This is the fixed foot of a cutting robot, between its stand and its upright swing axis. Datum: that axis and the stand's top face; x forward, y left, z up (mm).

- Stand: four M16 threads on a 230 square; 10 mm dowels at (126, −66) and (−126, 66).
- Reducer carrier: ⌀176, underside at z 102, nine M10 threads on ⌀112 facing down. Its case, up to ⌀222, turns above z 112, and the turret above z 160.
- Old grease leaves the carrier's underside by an ⌀8 port at (66.3, −28.1), sealed by an 11 × 2 O-ring, and must drain out through the base's side. The harness's tube has a flange, ⌀62 × 3.8, under the carrier.
- Loads: 940 N m about the axis; tilting 1,600 N m, or 12,400 in an overrun.
- Stop pin: ⌀25 at x −160, held from z 138 down to 104. An overrun pushes it sideways with 41 kN, 25 to 40 above its seat.
- A 15 mm harness comes down the axis in a ⌀46 bush, to a socket plate, 140 × 104, at x −195, and a 100 × 50 circuit board, reachable from the right with the robot bolted down.
- 300 a year.

The nine carrier screws face down and the harness needs room, so the base is a drum open below, with a deck across it. At 300 a year I sand-cast it in ductile iron; one core forms the cable room and its ways to socket plate and board.

The deck is 18 mm thick under the carrier, which sits in a ground ⌀176 seat 5 mm deep. The drum wall is about 17 mm below the deck and 12 mm above it. Its rim ends at z 158, 2 mm under the turret, and surrounds the turning case.

The foot is 280 mm square and 18 mm thick under the bolts, with two ribs beside each bolt to carry the tilting moment into the drum. One dowel hole is round and the other a slot, so spacing errors do not jam.

The box behind the drum holds both the socket face and the stop pin's bore. I estimate 250 MPa at the mouth of that bore in an overrun, which is the main reason for iron; it is still to be tested.

The part in CadQuery (millimetres):

```python
"""Base."""

import math
import cadquery as cq

DRAFT, STOCK = 1.5, 3  # of sand castings
LEAD = 0.5  # lead-in chamfer
PLATE, SHEET, GASKET = 4.76, 1.9, 1  # gaskets are closed-cell nitrile foam, squeezed by half at the screws and drawn at their free thickness
PITCH = {4: 0.7, 5: 0.8, 8: 1.25}
CLEARANCE = {10: 11, 16: 18}
COUNTERBORE = {10: 18, 16: 33}
DRILL_POINT = 140
REAMING_STOCK, REAMER_RUNOUT, SLOT_PLAY = 0.2, 2, 1.5
TIP = 1 / math.tan(math.radians(DRILL_POINT / 2))
SLOPE = math.tan(math.radians(DRAFT))


def polar(radius, degrees):
    return radius * math.cos(math.radians(degrees)), radius * math.sin(math.radians(degrees))


def oblong(work, u0, v0, u1, v1, r):
    """A rectangle with round corners, drawn on a workplane."""
    m = r * (1 - math.sqrt(0.5))
    return (
        work.moveTo(u0 + r, v0)
        .lineTo(u1 - r, v0).threePointArc((u1 - m, v0 + m), (u1, v0 + r))
        .lineTo(u1, v1 - r).threePointArc((u1 - m, v1 - m), (u1 - r, v1))
        .lineTo(u0 + r, v1).threePointArc((u0 + m, v1 - m), (u0, v1 - r))
        .lineTo(u0, v0 + r).threePointArc((u0 + m, v0 + m), (u0 + r, v0))
        .close()
    )


def drafted(work, width, top):
    """The section of a cast pad: full width at its parting, tapering to its top."""
    low, high = width / 2, width / 2 - SLOPE * (top + STOCK)
    return work.polyline([(-low, -STOCK), (low, -STOCK), (high, top), (-high, top)]).close()


def revolved(profile):
    """Revolves corners (r, z) about z."""
    return cq.Workplane("XZ").polyline(profile).close().revolve(360, (0, 0, 0), (0, 1, 0))


def cylinder(d, low, high, x=0, y=0):
    return cq.Workplane("XY", origin=(x, y, low)).circle(d / 2).extrude(high - low)


def bore(d, depth):
    """A fit with a lead-in chamfer, from its mouth at z = 0 down."""
    r = d / 2
    return revolved([(0, 0), (r + LEAD, 0), (r, -LEAD), (r, -depth), (0, -depth)])


def underside(x, y, z):
    """A workplane that looks down."""
    return cq.Workplane(cq.Plane((x, y, z), (1, 0, 0), (0, 0, -1)))


def thread_depth(m, length, grip):
    return math.ceil(length - grip + 1.5 * PITCH[m])


def tapped(places, m, depth, drilled=0):
    """Tapped holes at the workplane's points; its normal points out of the metal."""
    core = round(m - PITCH[m] + 0.01, 1) / 2
    drilled = drilled or depth + 2 * PITCH[m]
    tool = revolved([(0, 0), (m / 2, 0), (m / 2, -depth), (core, -depth), (core, -drilled), (0, -drilled - core * TIP)]).val()
    return places.eachpoint(lambda loc: tool.moved(loc), True)


CLIP_TAB = 1.6
GREASE_M, GREASE_THREAD = 8, 10
FOOT, FOOT_R, FOOT_T, FOOT_PITCH = 280, 25, 18, 230
WASHER_T = 3
DOWEL_X, DOWEL_Y, DOWEL_D, DOWEL_DEPTH = 126, -66, 10, 11
BASE_R, BASE_H, BASE_ROOM_R = 137, 158, 120
DECK_LOW, DECK_HIGH = 84, 107
BOX_X, BOX_BACK, BOX_W, BOX_TOP = -195, -140, 148, 138
J1_FLOOR = 102
J1_CARRIER_D = 176
J1_ZERO = -60
LOCK_WASHER_T, EARTH_LUG_T = 0.5, 1
BOTTOM_D, BOTTOM_Z = 264, 6
HATCH_Y = -142
HATCH_PAD_W, HATCH_PAD_TOP = 140, 96
STOP_X = -160
STOP_D = 25
STOP_DEPTH = 34
STOP_SLEEVE_D = 39
J1_DRAIN_ANGLE, J1_DRAIN_Z, GREASE_WAY, PORT_SEAL = -23, 93, 8, 15

# the casting's skin
top = BASE_H + STOCK
skin = revolved([(BASE_R + 1, -STOCK), (BASE_R - 3, top), (123, top), (121, DECK_HIGH), (0, DECK_HIGH), (0, -STOCK)])
skin = skin.edges(cq.selectors.NearestToPointSelector((0, 0, DECK_HIGH))).fillet(6)

foot = (
    cq.Workplane("XY", origin=(0, 0, -STOCK))
    .placeSketch(cq.Sketch().rect(FOOT + 1, FOOT + 1).vertices().fillet(FOOT_R + 0.5))
    .extrude(FOOT_T + 2 + STOCK, taper=DRAFT)
    .faces(">Z").edges().fillet(3)
)
connector_box = (
    drafted(cq.Workplane("YZ", origin=(BOX_X, 0, 0)), BOX_W, BOX_TOP + 2)
    .extrude(-90 - BOX_X)
    .edges(">Z and |X").fillet(6)
    .cut(cylinder(2 * 126, 90, top))
)
hatch_pad = (
    drafted(cq.Workplane("XZ", origin=(0, -90, 0)), HATCH_PAD_W, HATCH_PAD_TOP)
    .extrude(-90 - HATCH_Y)
    .edges(">Z and |Y").fillet(3)
)
skin = skin.union(foot).union(connector_box).union(hatch_pad)

for corner in range(45, 360, 90):  # two ribs beside each foot bolt
    for side in (-24, 24):
        root = oblong(cq.Workplane("XY", origin=(0, 0, 15)), 120, side - 5.5, 164, side + 5.5, 4)
        tip = oblong(cq.Workplane("XY", origin=(0, 0, 85)), 120, side - 3.5, 131, side + 3.5, 2)
        rib = cq.Workplane(obj=cq.Solid.makeLoft([root.val(), tip.val()], True))
        skin = skin.union(rib.rotate((0, 0, 0), (0, 0, 1), corner))

# the cable room under the deck, and its ways to connector plate and hatch
room = revolved([(BASE_ROOM_R, -STOCK), (BASE_ROOM_R - 1, DECK_LOW), (0, DECK_LOW), (0, -STOCK)]).faces(">Z").edges().fillet(8)
box_window = oblong(cq.Workplane("YZ", origin=(BOX_X - 10, 0, 0)), -54, 10, 54, 96, 8).extrude(BOX_BACK - BOX_X + 10)
box_way = oblong(cq.Workplane("YZ", origin=(BOX_BACK - 1, 0, 0)), -50, 16, 50, DECK_LOW - 6, 10).extrude(-80 - BOX_BACK + 1)
hatch_window = oblong(cq.Workplane("XZ", origin=(0, -95, 0)), -54, 23, 54, 79, 5).extrude(-95 - HATCH_Y + 10)
base = skin.cut(room).cut(box_window).cut(box_way).cut(hatch_window)

# foot and rim are faced
base = base.intersect(cq.Workplane("XY").box(400, 400, BASE_H, centered=(True, True, False)))

# bottom cover
base = base.cut(cylinder(BOTTOM_D + 1, 0, BOTTOM_Z))
base = base.cut(tapped(underside(0, 0, BOTTOM_Z).polarArray(127, 30, 360, 6), 4, thread_depth(4, 10, SHEET)))

# foot bolts
base = base.cut(cq.Workplane("XY").rarray(FOOT_PITCH, FOOT_PITCH, 2, 2).circle(CLEARANCE[16] / 2).extrude(FOOT_T + WASHER_T))
base = base.cut(
    cq.Workplane("XY", origin=(0, 0, FOOT_T)).rarray(FOOT_PITCH, FOOT_PITCH, 2, 2).circle(COUNTERBORE[16] / 2).extrude(2)
)

# dowels: the first pin locates, and the second only clocks, in a slot that points at the first
r, core, drilled = DOWEL_D / 2, (DOWEL_D - REAMING_STOCK) / 2, DOWEL_DEPTH + REAMER_RUNOUT
dowel_hole = revolved([(0, 0), (r, 0), (r, DOWEL_DEPTH), (core, DOWEL_DEPTH), (core, drilled), (0, drilled + core * TIP)])
dowel_slot = (
    cq.Workplane("XY", origin=(-DOWEL_X, -DOWEL_Y, 0))
    .slot2D(DOWEL_D + 2 * SLOT_PLAY, DOWEL_D, math.degrees(math.atan2(DOWEL_Y, DOWEL_X)))
    .extrude(DOWEL_DEPTH)
)
base = base.cut(dowel_hole.translate((DOWEL_X, DOWEL_Y, 0))).cut(dowel_slot)

# J1 carrier
base = base.cut(bore(J1_CARRIER_D, DECK_HIGH - J1_FLOOR).translate((0, 0, DECK_HIGH)))
base = base.cut(
    cq.Workplane("XY", origin=(0, 0, DECK_LOW)).polarArray(56, 20, 360, 9).circle(COUNTERBORE[10] / 2).extrude(2)
)
base = base.cut(
    cq.Workplane("XY", origin=(0, 0, DECK_LOW)).polarArray(56, 20, 360, 9).circle(CLEARANCE[10] / 2).extrude(J1_FLOOR - DECK_LOW)
)

# cable bush, its collar, cable tube and clip
base = base.cut(cylinder(46, DECK_LOW, J1_FLOOR))
base = base.cut(cylinder(52, J1_FLOOR - 7, J1_FLOOR - 4))
base = base.cut(cylinder(63, J1_FLOOR - 4, J1_FLOOR))
base = base.cut(tapped(underside(-20, 74, DECK_LOW), 5, thread_depth(5, 10, CLIP_TAB)))

# stop sleeve and stop pin
base = base.cut(cylinder(STOP_SLEEVE_D + 3, BOX_TOP, BOX_TOP + 2, STOP_X))
base = base.cut(bore(STOP_D, STOP_DEPTH).translate((STOP_X, 0, BOX_TOP)))

# rim notches
base = base.cut(
    cq.Workplane("XY", origin=(0, 0, BASE_H - 20)).polarArray(BASE_R + 8, -90, 180, 4).slot2D(34, 16).extrude(20)
)

# Each axis has a notch 6 H8 in both its links; a flat gauge enters the two only at the axis's zero
base = base.cut(
    cq.Workplane("XY", origin=(0, 0, BASE_H - 8)).polarArray(129, J1_ZERO, 360, 1).slot2D(24, 6).extrude(8)
)

# grease port and J1 drain
port_x, port_y = polar(72, J1_DRAIN_ANGLE)
port_depth = J1_FLOOR - J1_DRAIN_Z + 4
grease_port = revolved([(0, 0), (GREASE_WAY / 2, 0), (GREASE_WAY / 2, -port_depth), (0, -port_depth - GREASE_WAY / 2 * TIP)])
base = base.cut(cylinder(PORT_SEAL, J1_FLOOR - 1.6, J1_FLOOR, port_x, port_y))
base = base.cut(grease_port.translate((port_x, port_y, J1_FLOOR)))
drain = cq.Plane((*polar(BASE_R - 1.3, J1_DRAIN_ANGLE), J1_DRAIN_Z), (0, 0, 1), (*polar(1, J1_DRAIN_ANGLE), 0))
base = base.cut(tapped(cq.Workplane(drain), GREASE_M, GREASE_THREAD, 63))

# connector plate, earth and hatch
base = base.cut(
    tapped(cq.Workplane("ZY", origin=(BOX_X, 0, 54)).rarray(44, 126, 3, 2), 5, thread_depth(5, 12, GASKET + PLATE))
)
base = base.cut(tapped(cq.Workplane("ZY", origin=(BOX_BACK, 24, 87)), 4, thread_depth(4, 6, LOCK_WASHER_T + EARTH_LUG_T)))
base = base.cut(
    tapped(cq.Workplane("XZ", origin=(0, HATCH_Y, 51)).rarray(59, 68, 3, 2), 4, thread_depth(4, 10, SHEET + GASKET))
)

# deck plugs: they hold the casting on the mill
base = base.cut(
    cq.Workplane("XY", origin=(0, 0, DECK_LOW - 2)).polarArray(111, 45, 360, 4).circle(4).extrude(DECK_HIGH - DECK_LOW + 2)
)

result = base
```
